One end of a car's wiper motor plugs into a socket in the body. This part sits between the two: it must hold the motor without rattle and keep its hum out of the panel.

Datum: the socket's mouth, depth inwards. The socket is 25 mm wide, 13.5 mm high and 22 mm deep, with well-rounded corners. The motor ends in a flat aluminium tongue, 18 mm wide, 4 mm thick and 16 mm long from the mouth, its front corners rounded to 4 mm. It lies in the middle of the socket.

When the arm is blocked, the tongue pushes sideways with up to 145 N. The fitter pushes the motor in by hand, and the part must stay on the tongue during shipping. Splash, salt and -30 to 80 °C. 200,000 a year.

EPDM stands weather and cold and damps the hum. The cap is moulded over a steel blade that forms its slot, and being rubber it stretches off the blade.

The slot is 17.6 x 3.6 mm, 0.4 less than the tongue each way, so the cap grips without glue. Outside it is 25.5 mm wide at the mouth, a light squeeze in the socket, and narrows by 1 mm towards the nose. The body is 13 mm high, less than the socket. Two ribs on each flat side stand 0.6 mm proud and make it 14.2 mm. On these sides only they are squeezed, so it goes in by hand yet doesn't rattle.

About 3.5 mm of rubber lies beside the tongue, 4.5 mm above and below it, and 5.5 mm in front, so metal never meets the panel. The nose has 8.5 mm corners and 5.5 mm edges, which guide it in.

The part in FreeCAD (millimetres):

```python
"""Mounting cap."""

import FreeCAD as App
import Part
from FreeCAD import Vector

WEB_HALF = 2
CAP_L, CAP_W, CAP_H, TONGUE_L, TONGUE_W = 21.5, 25.5, 13, 16, 18


def cap_slot():
    """A little tighter than the tongue."""
    half = TONGUE_W / 2 - 0.2
    slot = Part.makeBox(TONGUE_L, 2 * half, 2 * WEB_HALF - 0.4, Vector(0, -half, 0.2 - WEB_HALF))
    corners = [e for e in slot.Edges if e.BoundBox.ZLength > 0.1 and e.BoundBox.XMin > TONGUE_L - 0.1]
    return slot.makeFillet(4, corners)


def cap_outside():
    points = [(0, -CAP_W / 2), (CAP_L, -CAP_W / 2 + 0.5), (CAP_L, CAP_W / 2 - 0.5), (0, CAP_W / 2)]
    outline = Part.makePolygon([Vector(x, y, -CAP_H / 2) for x, y in points + points[:1]])
    cap = Part.Face(outline).extrude(Vector(0, 0, CAP_H))
    corners = [e for e in cap.Edges if e.BoundBox.ZLength > 0.1 and e.BoundBox.XMin > CAP_L - 0.1]
    cap = cap.makeFillet(8.5, corners)

    # top and bottom outlines, except at the open end
    rims = [e for e in cap.Edges if e.BoundBox.ZLength < 0.1 and e.BoundBox.XMax > 0.1]
    cap = cap.makeFillet(5.5, rims)
    mouth = [e for e in cap.Edges if e.BoundBox.XMax < 0.1]
    cap = cap.makeChamfer(0.7, mouth)

    ribs = [
        Part.makeCylinder(0.7, 15, Vector(8.5 - 15 / 2, v, side * (CAP_H / 2 - 0.1)), Vector(1, 0, 0))
        for v in (-4.2, 4.2)
        for side in (-1, 1)
    ]
    return cap.fuse(ribs).removeSplitter()


result = cap_outside().cut(cap_slot()).removeSplitter()
Part.show(result)
```
